Small tension springs of 0.3 mm wire return the levers of a clockwork movement, and each needs a fixed point to hook on to. The part stands in a reamed 3 mm hole in a 2 mm brass plate. Above the plate's top face, one copy holds a spring at 3.0 mm that pulls with up to 2.5 N; the other holds two, at 28.1 and 30.9 mm, that pull the same way with up to 1.5 N each. One design should serve both places, which makes 24 a year, and a lid lies 39 mm above the plate.

One post with all three hook points serves both places, so there is a single part to make. It is turned from brass bar: a 3.02 mm spigot pressed through the plate, a collar 4 mm across and 1 mm high that sets it square, and a 3 mm stem up to 33.1 mm.

Each spring is held in a 0.8 mm cross hole, so it can't slide along the stem. The holes lie in the direction of pull, and a ready-formed hook would draw straight out of them. So the spring comes with a straight end about 5 mm long, which is passed through the hole and bent over behind the stem. The tall pair of springs is the worst case. At the lowest hole they bend the post with about 80 N mm, and the drilled section there has a modulus of 1.5 mm³, so the stress is about 55 MPa. The top gives by less than 0.1 mm, against a spring stretched by about 3 mm.

The model, in build123d:

```python
"""Spring anchor. A post with a cross hole for the end of each spring."""

from math import cos, radians, sin
from build123d import *

def polar(r, angle, centre=(0, 0)):
    return (centre[0] + r * cos(radians(angle)), centre[1] + r * sin(radians(angle)))


PRESS = 0.02
PLATE_T = 2
MOTION_POST = polar(26.4, 153)
SPIGOT_D = 3
SNAIL_H = 2.1
SNAIL_T = 1
DETENT_CLEAR = 0.4  # room under the lever that the low spring returns, to clear a wheel below it
FOLLOWER_T = 0.8
HEAD_CAM_H = 27.5
MOTION_CAM_T = 2
BODY_CAM_H = HEAD_CAM_H + MOTION_CAM_T
HEAD_LEVER_H, BODY_LEVER_H = (h + (MOTION_CAM_T - FOLLOWER_T) / 2 for h in (HEAD_CAM_H, BODY_CAM_H))
ANCHOR_D = 3
HOOK_SPAN = 15
STOP_ANCHOR, MOTION_LUG = (10, -40), polar(8, 90, MOTION_POST)
DETENT_LUG, MOTION_ANCHOR = polar(HOOK_SPAN, 155, STOP_ANCHOR), polar(HOOK_SPAN, 180, MOTION_LUG)


def outline(points):
    """A closed sketch through points; a third number is the radius of the arc that leads to that point (+ turns left)."""
    with BuildSketch() as sketch:
        with BuildLine():
            for a, b in zip(points, [*points[1:], points[0]]):
                if len(b) == 3:
                    RadiusArc(a[:2], b[:2], -b[2])
                else:
                    Line(a[:2], b)
        make_face()
    face = sketch.sketch.face()
    return face if face.normal_at().Z > 0 else -face


def turned(profile):
    """A piece turned about z from a profile of (radius, z)."""
    with BuildPart() as piece:
        revolve(Plane.XZ * outline(profile), Axis.Z)
    return piece.part


def shaft(start, *steps, bore=0):
    """A stepped shaft or bush from z = start; steps are (diameter, z of its end). Every leading edge is chamfered."""
    radii = [bore / 2, *(d / 2 for d, _ in steps), bore / 2]
    ends = [start, *(z for _, z in steps)]
    profile = [(bore / 2, start)]
    for before, r, after, z0, z1 in zip(radii, radii[1:], radii[2:], ends, ends[1:]):
        low, high = (round(min(0.3, (r - other) / 4, (z1 - z0) / 6), 2) for other in (before, after))
        profile += [(r - low, z0), (r, z0 + low)] if low >= 0.05 else [(r, z0)]
        profile += [(r, z1 - high), (r - high, z1)] if high >= 0.05 else [(r, z1)]
    return turned([*profile, (bore / 2, ends[-1])])


def rod(start, way, length, d):
    """A cylinder from start along way: a hole to subtract, or a pin."""
    return Solid.make_cylinder(d / 2, length, Plane(origin=start, z_dir=way))


PULLS = [
    (STOP_ANCHOR, DETENT_LUG, SNAIL_H + DETENT_CLEAR + SNAIL_T / 2, "stop lever"),
    (MOTION_ANCHOR, MOTION_LUG, HEAD_LEVER_H, "head lever"),
    (MOTION_ANCHOR, MOTION_LUG, BODY_LEVER_H + FOLLOWER_T, "body lever"),
]

with BuildPart() as post:
    add(shaft(-PLATE_T, (SPIGOT_D + PRESS, 0), (4, 1), (ANCHOR_D, BODY_LEVER_H + 3)))
    add([rod((-ANCHOR_D, 0, h), (1, 0, 0), 2 * ANCHOR_D, 0.8) for _, _, h, _ in PULLS], mode=Mode.SUBTRACT)

result = post.part
```
